- Closes the rear of a pneumatic cylinder at 6 bar and stops the piston when the valve opens.
- The housing's rear face is 48 mm high, with the bore on its centre line. The bore is 42 mm across for the first 20 mm, and its mouth flares to 43.4 mm over 1.2 mm.
- The piston's rubber buffer must meet a flat face 7 mm inside the housing's rear face.
- An air hole of 4.2 mm enters the bore 16 mm inside that face and must stay open.
- Four M4 threads, 10.5 mm deep, lie on a 37 mm square round the bore's axis.
- At most 15 mm may stand behind the housing. It must come off for service.
- Needed yearly: 800.

At 6 bar the 42 mm bore pushes with 0.6 x 1,385 = 830 N, about 210 N for each M4 screw. A plate 8 mm thick in 6061-T6 is ample, and the heads sink into counterbores 4.4 mm deep.

The spigot is 7 mm long, which puts its flat end where the buffer must land and leaves the air hole free. At 41.92 mm it slides into the bore. Its groove has a 39 mm floor and squeezes a 2 mm cord by 25%; it starts 2.3 mm in, so the O-ring seals beyond the flared mouth.

Groove and spigot are turned in one chucking on a sawn slug, which is then milled to 47 mm square. That keeps it inside the housing's 48 mm height. Corners have a 5 mm radius, outer edges are broken 0.2 mm, and the part is anodised.

The model, in FreeCAD:

```python
"""Cap."""

import FreeCAD as App
import Part
from FreeCAD import Vector

edge_break = 0.5
slip = 0.08  # play of spigots that slide in
entry_d = 42
cap_w, cap_t, cap_r = 47, 8, 5
cap_break = 0.2  # round the outer face and its counterbores
spigot_l, cap_groove = 7, (39, 2.3, 2.7)
cap_pitch = 37
cap_clear = 4.5
cap_seat_d = 8
cap_seat_depth = 4.4
cap_holes = [(i * cap_pitch / 2, j * cap_pitch / 2) for i in (-1, 1) for j in (-1, 1)]


def holes(z, places, d, depth):
    """Tools for round holes that go up from a height."""
    return [Part.makeCylinder(d / 2, depth, Vector(x, y, z)) for x, y in places]


spigot_d = entry_d - slip

# Square plate with round corners
plate = Part.makeBox(cap_w, cap_w, cap_t, Vector(-cap_w / 2, -cap_w / 2, -cap_t))
corners = [e for e in plate.Edges if abs(e.CenterOfMass.z + cap_t / 2) < 1e-6]
plate = plate.makeFillet(cap_r, corners)

# Spigot with a broken end edge and a groove
spigot = Part.makeCylinder(spigot_d / 2, spigot_l)
end_edge = [
    e for e in spigot.Edges
    if isinstance(e.Curve, Part.Circle) and abs(e.CenterOfMass.z - spigot_l) < 1e-6
]
spigot = spigot.makeChamfer(edge_break, end_edge)
root, start, width = cap_groove
ring = Part.makeCylinder(entry_d / 2 + 1, width, Vector(0, 0, start))
ring = ring.cut(Part.makeCylinder(root / 2, width, Vector(0, 0, start)))
spigot = spigot.cut(ring)

cap = plate.fuse(spigot).removeSplitter()
cap = cap.cut(
    holes(-cap_t, cap_holes, cap_clear, cap_t)
    + holes(-cap_t, cap_holes, cap_seat_d, cap_seat_depth)
).removeSplitter()

outer_edges = [e for e in cap.Edges if abs(e.CenterOfMass.z + cap_t) < 1e-6]
cap = cap.makeChamfer(cap_break, outer_edges)

result = cap
Part.show(result)
```
